- Passes a ball nut's thrust to a fork on a gripper jaw without letting the screw steer the jaw.
- Datum: the screw's axis.
- Nut: M7 x 0.75 nose, 4 mm long, on a 9 mm body.
- Fork: a slot 4 mm wide along the axis, between two prongs that reach from 6.5 to 8.5 mm on either side. The slot's floor is 1.25 mm below the axis and its top is open. The fork's base lies 4.7 mm below the axis, and 3.5 mm below it from 3.4 mm outward on one side.
- A motor can passes 5.2 mm from the axis on the upper side.
- Thrust: 154 N held, 396 N peak, both ways. Lost motion in the slot at most 0.04 mm.
- Must keep the nut from turning with the screw, whose lead is 1 mm, but be free to shift sideways and in height.
- Greased; 600 a year.

The thrust should meet the fork level with the screw's axis, so that it doesn't tip the nut. That gives a ring with two ears. It is tapped and milled from C45 bar, and both faces are ground, since they set the lost motion: 3.97 mm in a 4 mm slot leaves 0.03.

The ring is 9 mm across, as the nut is, and clears both motor and fork base. The ears span 17 mm and end level with the prongs' outer faces. They are 2 mm high, which leaves 0.25 mm above the slot's floor; sideways nothing holds them. The floor also keeps the nut from turning: one ear or the other comes down on it after 1.7° either way. At each reversal those 3.4° cost 3.4 / 360 x 1 = 0.009 mm, so the lost motion is 0.039 mm in all. That is just within 0.04, but only at the drawn sizes: ears milled 0.1 mm low leave 0.3 mm above the floor, and the lost motion is 0.03 + 0.011 = 0.041 mm. So EAR_PLAY must come down to 0.02, for a ring of 3.98 mm, ground to 0.005 either way, and 4 mm is the slot's upper limit. Even 0.35 mm above the floor then gives 0.025 + 0.013 = 0.038 mm.

At peak each ear takes 198 N. Where the 1.6 mm root fillet ends, about 2 mm inside the line of force, bending is 198 x 2 / (2 x 3.97² / 6) = 75 MPa, low for C45.

The model, in CadQuery:

```python
"""Nut carrier."""

import cadquery as cq

NUT_D = 9
NOSE_D = 7
NOSE_L = 4
EAR_SPAN = 17
EAR_H = 2
EAR_R = 1.6
EAR_PLAY = 0.03
CARRIER_T = NOSE_L - EAR_PLAY


ears = cq.Workplane("XY").rect(EAR_SPAN, EAR_H).extrude(CARRIER_T)

carrier = (
    cq.Workplane("XY")
    .circle(NUT_D / 2)
    .extrude(CARRIER_T)
    .union(ears)
    .edges("|Z")
    .filter(lambda e: abs(e.Center().x) < NUT_D / 2)
    .fillet(EAR_R)
    .faces(">Z")
    .workplane(origin=(0, 0, CARRIER_T))
    .hole(NOSE_D)
)

result = carrier
```
